- Middle of a robot's camera head: it turns on an upright spindle and carries a level tilt axis with a camera pod at each end.
- Datum: the tilt axis, midway between the pods; x forward, y along it, z up.
- Side plates close it at y ±70. Each has five M4 screws at (x, z) = (±73.5, 0), (0, 73.5), (±59, −89), and a 1.5 mm sealing cord round the opening.
- Below, at z −98: a 20 mm spigot and four M5 screws on a 51 mm circle, at 45°; a drying cartridge, M10, at x −45, y 62.
- Inside, a flag sweeps a radius of 67 below the axis, staying at least 15° below level at both ends; the drive reaches 55 forward and 74 down.
- Loads: 6 kg of pods; 20 N m at most about either axis.
- Outdoors, IP54. 60 a year.

The hollow has one section from end to end, with plates closing both sides, so it is sawn from an extrusion in 6063. Milled from solid, it would start as a block of about 11 kg.

The section is a round top of 81 mm radius on a base 134 mm wide. With 5 mm walls the inside radius is 76 mm, 9 mm clear of the flag, and the base leaves 7 mm beside the drive. The wall's end face is also wide enough for the cord to bear on.

Five round ribs run the whole length, the upper three outside the flag's sweep. They hold the M4 threads, tapped 10 mm deep at both ends.

The floor is 10 mm thick, because the whole head stands on it: 20 N m about the tilt axis, on two pairs of screws 36 mm apart, is about 280 N a screw. It also centres on the spigot and takes the cartridge's thread. Two M4 holes in the front are closed with screws.

The part in CadQuery (millimetres):

```python
"""Head body."""

import math
import cadquery as cq

PITCH = {2: 0.4, 3: 0.5, 4: 0.7, 5: 0.8, 6: 1, 8: 1.25, 10: 1.5}
CLEAR = {2: 2.4, 3: 3.4, 4: 4.5, 5: 5.5, 6: 6.6, 8: 9}
SPINDLE_PCD = 51
SKIRT_PILOT = (20, 3)
HEAD_R = 81
HEAD_HALF = 78
HEAD_BASE = 67
HEAD_DROP = 98
HEAD_WALL = 5
HEAD_FLOOR = 10
CHEEK_T = 8
PORT_R = 6.5
CHEEK_SCREWS = [(-73.5, 0), (0, 73.5), (73.5, 0), (59, -89), (-59, -89)]
HEAD_FRONT_SCREWS, DRYER_AT = [(-20, -71), (20, -71)], (-45, 62)
SIDES = (-1, 1)


def drill(body, plane, places, d, depth):
    """Holes along the plane's normal; a negative depth runs against it."""
    return body.cut(plane.pushPoints(places).circle(d / 2).extrude(depth))


def tap(body, plane, places, size, depth, side):
    """A blind thread; its core hole runs two and a half pitches deeper."""
    body = drill(body, plane, places, size, side * depth)
    return drill(body, plane, places, size - PITCH[size], side * (depth + 2.5 * PITCH[size]))


BODY_HALF = HEAD_HALF - CHEEK_T


def head_block(wall=0, floor=0):
    """Round top on a square base."""
    r, half, bottom = HEAD_R - wall, HEAD_BASE - wall, floor - HEAD_DROP
    neck = 20 + wall
    # centre of the neck fillet, and where it meets the round top
    cx = half + neck
    cz = -math.sqrt((r + neck) ** 2 - cx**2)
    tx, tz = cx * r / (r + neck), cz * r / (r + neck)
    return (
        cq.Workplane("XZ")
        .moveTo(half, bottom)
        .lineTo(half, cz)
        .tangentArcPoint((tx, tz), relative=False)
        .threePointArc((0, r), (-tx, tz))
        .tangentArcPoint((-half, cz), relative=False)
        .lineTo(-half, bottom)
        .close()
        .extrude(BODY_HALF, both=True)
        .edges("|Y")
        .edges("<Z")
        .fillet(3)
    )


def make_head_body():
    ports = cq.Workplane("XZ").pushPoints(CHEEK_SCREWS).circle(PORT_R).extrude(BODY_HALF, both=True)
    body = head_block().cut(head_block(HEAD_WALL, HEAD_FLOOR)).union(ports)

    for s in SIDES:
        end = cq.Workplane("XZ", origin=(0, s * BODY_HALF, 0))
        body = tap(body, end, CHEEK_SCREWS, 4, 10, s)

    bottom = cq.Workplane("XY", origin=(0, 0, -HEAD_DROP))
    body = drill(body, bottom, [(0, 0)], SKIRT_PILOT[0], HEAD_FLOOR)
    spindle_bolts = bottom.polarArray(SPINDLE_PCD / 2, 45, 360, 4)
    body = body.cut(spindle_bolts.circle(CLEAR[5] / 2).extrude(HEAD_FLOOR))
    body = drill(body, bottom, [DRYER_AT], 10, HEAD_FLOOR)

    front = cq.Workplane("YZ", origin=(HEAD_BASE, 0, 0))
    return drill(body, front, HEAD_FRONT_SCREWS, 4, -HEAD_WALL)  # here their screws only close these holes


result = make_head_body()
```
